This plate closes the idle end of a ball screw slide. Take the screw's axis in the plate's inner face as datum, y sideways, z up.

It holds a 608 bearing (22 x 7 mm) flush with that face. The outer ring must be free to move 0.5 mm outward as the screw grows. A circlip 14 mm across sits behind the bearing on a journal that ends 9.5 mm in. Two 12 mm g6 guide shafts at y ±29 end 2 mm in and are tapped M5; the plate must hold them endwise.

Below, it meets the end of a base from z -41.5 to -21.5. The base has M5 threads at y ±30, z -31.5, and 4 mm dowels at y ±20, z -35.5, standing 5 mm out. Nothing may reach below the base or above z 17.5, where the load passes. A stalled carriage can push the plate outward with 1.27 kN at the axis. Dry indoor use; 1,500 a year.

The bores and dowel holes need accurate places on one face, so I mill the plate from 10 mm 6061-T6 flat bar in two set-ups and anodise it black. The stall bends it most at the base screws: 1,270 x 31.5 N mm over the 61 x 10 mm left beside their counterbores is 39 MPa.

The bearing seat is 7.5 mm deep, which gives the 0.5 mm of float. An 18 mm window behind it clears the circlip and leaves a ledge 2 mm wide for the outer ring.

The shaft seats are 2 mm deep. M5 screws from outside draw the shafts to their floors, with 2.7 mm of metal under each head. All heads lie in counterbores.

One dowel has a round hole, the other a slot 5 mm long that points to it, so pitch errors do not bind. The foot ends 0.3 mm above the base's underside, and the top is at z 16.5.

The part in FreeCAD (millimetres):

```python
"""End plate. Here x is sideways (the brief's y), y is up (the brief's z), and z runs along the screw: inner face at 0, outer face at -10."""

import FreeCAD as App
import Part
from FreeCAD import Vector

WIDTH = 80
AXIS_Z = 41.5  # screw and guide shafts above the base's underside
SHAFT_Y = 29
EDGE = 0.3  # broken edges, and the mouths of counterbores, shaft seats, dowel holes and the window
LEAD_IN = 0.5  # mouth of the bearing seat
CORNER_R = 0.5
COUNTERBORE = {4: 8, 5: 9.5}
DOWEL_D = 4
DOWEL_PILOT = 3.8
DOWEL_SEAT, DOWEL_DRILLED = 6, 7  # depths from the inner face
DOWEL_SLOT_W, DOWEL_SLOT_L = 4.02, 5  # the second dowel stands in a slot that points to the first
CORE_Y = 30
CORE_Z = 10
ROUND_VOID_Y = 20
ROUND_VOID_Z = 6
PLATE_T = 10
END_PLATE_H = 58
PLATE_HEAD_DEEP = 5.3  # counterbores in the outer face
PLATE_HOLE_D = 5.8  # ISO 273 coarse for M5: 0.4 each way
PLATE_LIFT = 0.3  # the foot never stands below the base's underside
SHAFT_SEAT_D = 12.02  # 12 G7
SHAFT_SEAT_DEEP = 2  # screws draw the shafts to the floor
FLOAT_SEAT_DEEP, FLOAT_WINDOW_D = 7.5, 18  # the 608 floats by 0.5
FLOAT_D = 22
SIDES = (-1, 1)
FROM_INNER = Vector(0, 0, -1)
FROM_OUTER = Vector(0, 0, 1)


def bore(body, mouth, into, d, depth, lead_in=LEAD_IN):
    """A flat-bottomed hole with a chamfered mouth."""
    body = body.cut(Part.makeCylinder(d / 2, depth, mouth, into))
    if lead_in:
        body = body.cut(Part.makeCone(d / 2 + lead_in, d / 2, lead_in, mouth, into))
    return body


def dowel_hole(body, mouth, reamed, drilled, lead_in=EDGE):
    body = bore(body, mouth, FROM_INNER, DOWEL_D, reamed, lead_in)
    return bore(body, mouth, FROM_INNER, DOWEL_PILOT, drilled, 0)


def dowel_slot(body, mouth):
    """A slot along x, with its lead-in and the hole that it is milled from. Its mouth lies on z = 0."""
    r = DOWEL_SLOT_W / 2
    h = DOWEL_SLOT_L / 2 - r
    outline = [
        Part.LineSegment(Vector(-h, r, 0), Vector(h, r, 0)),
        Part.Arc(Vector(h, r, 0), Vector(h + r, 0, 0), Vector(h, -r, 0)),
        Part.LineSegment(Vector(h, -r, 0), Vector(-h, -r, 0)),
        Part.Arc(Vector(-h, -r, 0), Vector(-h - r, 0, 0), Vector(-h, r, 0)),
    ]
    room = Part.Face(Part.Wire([c.toShape() for c in outline])).extrude(Vector(0, 0, -DOWEL_SEAT))
    body = body.cut(room.translated(mouth))
    rim = [e for e in body.Edges
           if abs(e.CenterOfMass.z) < 1e-4 and (e.CenterOfMass - mouth).Length < DOWEL_SLOT_L / 2]
    body = body.makeChamfer(EDGE, rim)
    return bore(body, mouth, FROM_INNER, DOWEL_PILOT, DOWEL_DRILLED, 0)


def end_edges(part):
    """The outlines of the lowest and the highest face."""
    return [e for e in part.Edges if abs(e.CenterOfMass.z + PLATE_T / 2) > PLATE_T / 4]


SHAFT_SPOTS = [(s * SHAFT_Y, 0) for s in SIDES]
CORE_SPOTS = [(s * CORE_Y, CORE_Z - AXIS_Z) for s in SIDES]
DOWEL_SPOTS = [(s * ROUND_VOID_Y, ROUND_VOID_Z - AXIS_Z) for s in SIDES]


def plate(height, top_r, seat_deep, screws):
    """The blank with its shaft seats and screw holes. The origin is on the screw's axis, in the inner face."""
    low, high = PLATE_LIFT - AXIS_Z, height - AXIS_Z
    blank = Part.makeBox(WIDTH, high - low, PLATE_T, Vector(-WIDTH / 2, low, -PLATE_T))
    for y, r in ((high, top_r), (low, CORNER_R)):
        corners = [e for e in blank.Edges
                   if abs(e.CenterOfMass.z + PLATE_T / 2) < 1e-4 and abs(e.CenterOfMass.y - y) < 1e-4]
        blank = blank.makeFillet(r, corners)
    blank = blank.makeChamfer(EDGE, end_edges(blank))
    for x, y in SHAFT_SPOTS:
        blank = bore(blank, Vector(x, y, 0), FROM_INNER, SHAFT_SEAT_D, seat_deep, EDGE)
    for x, y in screws:
        mouth = Vector(x, y, -PLATE_T)
        blank = bore(blank, mouth, FROM_OUTER, COUNTERBORE[5], PLATE_HEAD_DEEP, EDGE)
        blank = bore(blank, mouth, FROM_OUTER, PLATE_HOLE_D, PLATE_T, 0)
    return blank


end = plate(END_PLATE_H, CORNER_R, SHAFT_SEAT_DEEP, SHAFT_SPOTS + CORE_SPOTS)
end = bore(end, Vector(0, 0, 0), FROM_INNER, FLOAT_D, FLOAT_SEAT_DEEP)  # H7 for bearing 608
end = bore(end, Vector(0, 0, -PLATE_T), FROM_OUTER, FLOAT_WINDOW_D, PLATE_T, EDGE)  # room for the circlip
end = dowel_hole(end, Vector(*DOWEL_SPOTS[0], 0), DOWEL_SEAT, DOWEL_DRILLED)
end = dowel_slot(end, Vector(*DOWEL_SPOTS[1], 0))

result = end.removeSplitter()
Part.show(result)
```
